Coolant mist and chips must stay out of the upper bearing of a tool changer's turret, which is open at the top of its housing. Above the housing's top face, 170 mm across but cut flat 72 mm in front of the axis, stand two turning locknuts, 75 mm across and 22 mm high together, and a 42 mm splined shaft that rises to 63 mm and drops 165 mm with every change. Bearing and spline need grease every month from a nipple that can be reached from behind; a motor tower stands 86 mm to the left, nothing loads the part, and 300 a year are required. The housing's own four M8 screws are sunk in its top face, on a 150 mm circle and at 45 degrees to the flat.

Everything inside is round and turns, so the cover is a round cup. With no load to carry, it can be light: I turn it from 6061 aluminium bar, which needs no pattern or mould.

The inside is 84 mm wide and 69 mm deep. That clears the locknuts by 4.5 mm all round and the raised shaft by 6 mm. The side wall is 6.5 mm thick and the roof 6 mm.

The flange is 144 mm across, so it ends flush with the housing's flat front, 72 mm from the axis, and stays 14 mm from the tower. It is 16 mm thick. Four M6 screws hold it, with their heads sunk 7 mm, and stand between the housing's own screws.

Each drop of the shaft leaves about 0.2 litre to fill, so with a bare joint, coolant that lies on the housing would be drawn in under the flange. The joint face therefore gets an unbroken bead of sealing compound, inside the four screws, before the cap is screwed down. The air must then have a way of its own, or it would come and go through spline and bearing and carry their grease off. For this the roof has a G1/4 hole, 30 mm behind the axis and so clear of the shaft. I ask the tool changer's designer for what belongs on it: a fitting and a hose of 8 mm bore that ends in a filter where no mist reaches it. Without them the open hole would let coolant in.

The grease nipple's M10 x 1 hole goes through the rear wall 40 mm above the joint. This is above the locknuts, so the grease enters freely. It doesn't sink by itself, though: before the cap goes on, the space round the nuts and the shaft must be packed with grease up to the nipple's height. The grease then touches both the bearing and the spline, and the monthly dose makes up what they use.

CAD program (build123d, mm):

```python
"""Turret cap."""

from functools import cache
from math import cos, radians, sin
from build123d import *

UP = (0, 0, 1)
DOWN = (0, 0, -1)
RIGHT = (1, 0, 0)
BACK = (0, 1, 0)
ORIGIN, CUT = (0, 0, 0), Mode.SUBTRACT


def polar(r, angle, centre=(0, 0)):
    return centre[0] + r * cos(radians(angle)), centre[1] + r * sin(radians(angle))


def bolt_circle(d, count, start=0, centre=(0, 0)):
    return [polar(d / 2, start + 360 * k / count, centre) for k in range(count)]


CLEARANCE = {3: 3.4, 4: 4.5, 5: 5.5, 6: 6.6, 8: 9, 10: 11, 12: 13.5, 16: 17.5}
CAP_HEAD = {3: (5.5, 2.5), 4: (7, 3), 5: (8.5, 4), 6: (10, 5), 8: (13, 6), 10: (16, 8), 12: (18, 10), 16: (24, 14)}  # head, key
NOSE_D = 144
TURRET_CAP, TURRET_CAP_ROOM, TURRET_NIPPLE_Z = [(NOSE_D, 16), (117, 25), (97, 75)], (84, 69), 40  # diameter, height
TURRET_CAP_SCREWS = bolt_circle(130, 4, 22.5)
TURRET_VENT_Y, TURRET_VENT_D = 30, 13.16  # behind the axis, clear of the shaft; G1/4


def facing(at, way):
    """A place whose z axis points this way."""
    return Plane(at, x_dir=RIGHT if abs(way[0]) < 1e-6 else BACK if abs(way[1]) < 1e-6 else UP, z_dir=way).location


def facings(points, way):
    """Places at these points; way is one for all, or a list with one for each."""
    return Locations(*map(facing, points, way if isinstance(way, list) else [way] * len(points)))


def on_z(z, points, centre=(0, 0)):
    return [(centre[0] + x, centre[1] + y, z) for x, y in points]


def outline(*points, mode=Mode.ADD):
    turning = sum(a[0] * b[1] - b[0] * a[1] for a, b in zip(points, points[1:] + points[:1]))
    Polygon(*(points if turning > 0 else points[::-1]), align=None, mode=mode)


def bosses(points, way, d, length, mode=Mode.ADD):
    with facings(points, way):
        Cylinder(d / 2, length, align=(Align.CENTER, Align.CENTER, Align.MIN), mode=mode)


def holes(points, way, d, depth):
    bosses(points, way, d, depth, CUT)


def turned(profile, points=(ORIGIN,), way=UP, mode=Mode.ADD):
    """Revolves (radius, height) corners, with an edge radius as third number, about an axis at each point."""
    with BuildPart(mode=Mode.PRIVATE) as round_body:
        with BuildSketch(Plane.XZ) as section:
            outline(*[p[:2] for p in profile])
            for r, z, radius in (p for p in profile if len(p) == 3):
                fillet(section.vertices().sort_by_distance((r, z, 0))[0], radius)
        revolve(axis=Axis.Z)
    with facings(points, way):
        add(round_body.part, mode=mode)


def steps(start, *lengths, bore=0, lead=0, edge=0):
    """The profile of a stepped round: (diameter, end) after (diameter, end), with a lead-in at both ends and a chamfer on each shoulder's edge."""
    profile = []
    for d, end in lengths:
        profile += [(d / 2, profile[-1][1] if profile else start), (d / 2, end)]
    (r0, z0), (r1, z1) = profile[0], profile[-1]
    for k in range(len(profile) - 3, 0, -2):
        (before, z), (after, _) = profile[k:k + 2]
        if edge and after - before >= 2 * edge:
            profile[k + 1:k + 2] = [(after - edge, z), (after, z + edge)]
        elif edge and before - after >= 2 * edge:
            profile[k:k + 1] = [(before, z - edge), (before - edge, z)]
    if lead:
        profile = [(r0 - lead, z0), (r0, z0 + lead), *profile[1:-1], (r1, z1 - lead), (r1 - lead, z1)]
    return [(bore / 2, z0), *profile, (bore / 2, z1)]


def counterbored(points, way, d, depth, sunk):
    turned(steps(0, (CAP_HEAD[d][0] + 1, sunk), (CLEARANCE[d], depth)), points, way, CUT)


@cache
def make_turret_cap():  # sealed to the housing with compound, inside its screws
    flange = TURRET_CAP[0][1]
    with BuildPart() as cap:
        turned(steps(0, *TURRET_CAP, lead=0.5, edge=0.5))
        holes([ORIGIN], UP, *TURRET_CAP_ROOM)
        holes([(0, 0, TURRET_NIPPLE_Z)], BACK, 10, NOSE_D)  # M10 x 1: grease for the upper bearing and the spline
        holes([(0, TURRET_VENT_Y, flange)], UP, TURRET_VENT_D, NOSE_D)  # G1/4, through the roof: a hose to a filter, for the air that the shaft moves
        counterbored(on_z(flange, TURRET_CAP_SCREWS), DOWN, 6, flange, 7)
    return cap.part


result = make_turret_cap()
```
